- The bracket holds a neutral bar's insulator out beside a panelboard's base rail.
- Datum: the insulator's axis, at the level of the rail's top face.
- Insulator: 40 mm across, standing on the bracket, with an M8 thread in its foot; the bolt comes from below.
- Rail: its edge is 28 mm from the axis and rounded with a 4 mm radius, so its flat top begins 32 mm from the axis. Its holes for 4.8 mm tapping screws are 40 mm from the axis, 25.4 mm apart along the rail and centred on it.
- A post's foot begins 26 mm from the axis along the rail.
- Load: an installer pressing a cable home pushes the insulator toward the back with 100 N.
- Indoors, dry. 8,000 a year.

The insulator can stand just one plate thickness above the rail's top, so a flat plate does the job and needs no bend. It measures 70 × 44 × 3 mm. The 44 mm carry the whole 40 mm insulator and stay 4 mm clear of the post's foot.

The insulator's axis lies 32 mm outside the rail's flat top, where the plate begins to bear. At 100 N the moment is 3,200 N·mm, and 44 × 3² / 6 = 66 mm³ brings the stress to 48 MPa. Two screws on the rail's own pitch keep the plate from turning when the M8 bolt is tightened. Their holes are 10 mm from the rear edge.

Galvanised sheet needs no further coating indoors. One stroke of a compound die pierces and blanks the piece, with 4 mm corner radii, and tumbling takes off the burr.

The part in build123d (millimetres):

```python
"""Neutral bracket."""

from build123d import *

CLEAR_48 = 5.3
CLEAR_M8 = 9
PITCH = 25.4
RAIL_X = 146
RAIL_ROW = 18
RAIL_OUTER = RAIL_X + RAIL_ROW
NEUTRAL_X = 204
BRACKET_W, BRACKET_T, BRACKET_EDGE = 44, 3, 10
INSULATOR_D = 40


def spaced(count, pitch):
    return [(k - (count - 1) / 2) * pitch for k in range(count)]


CUT = Mode.SUBTRACT


def discs(plane, d, places):
    with BuildSketch(plane) as sketch:
        with Locations(*places):
            Circle(d / 2)
    return sketch.sketch


def patch(z, xs, width, ys=(0,), radius=0):
    """Level rectangles from xs[0] to xs[1], one about each y."""
    with BuildSketch(Plane.XY.offset(z)) as sketch:
        with Locations(*[(sum(xs) / 2, y) for y in ys]):
            if radius:
                RectangleRounded(abs(xs[1] - xs[0]), width, radius)
            else:
                Rectangle(abs(xs[1] - xs[0]), width)
    return sketch.sketch


reach = RAIL_OUTER - NEUTRAL_X
with BuildPart() as bracket:
    extrude(patch(0, (reach - BRACKET_EDGE, INSULATOR_D / 2), BRACKET_W, radius=4), BRACKET_T)
    extrude(discs(Plane.XY, CLEAR_48, [(reach, y) for y in spaced(2, PITCH)]), BRACKET_T, mode=CUT)
    extrude(discs(Plane.XY, CLEAR_M8, [(0, 0)]), BRACKET_T, mode=CUT)

result = bracket.part
```
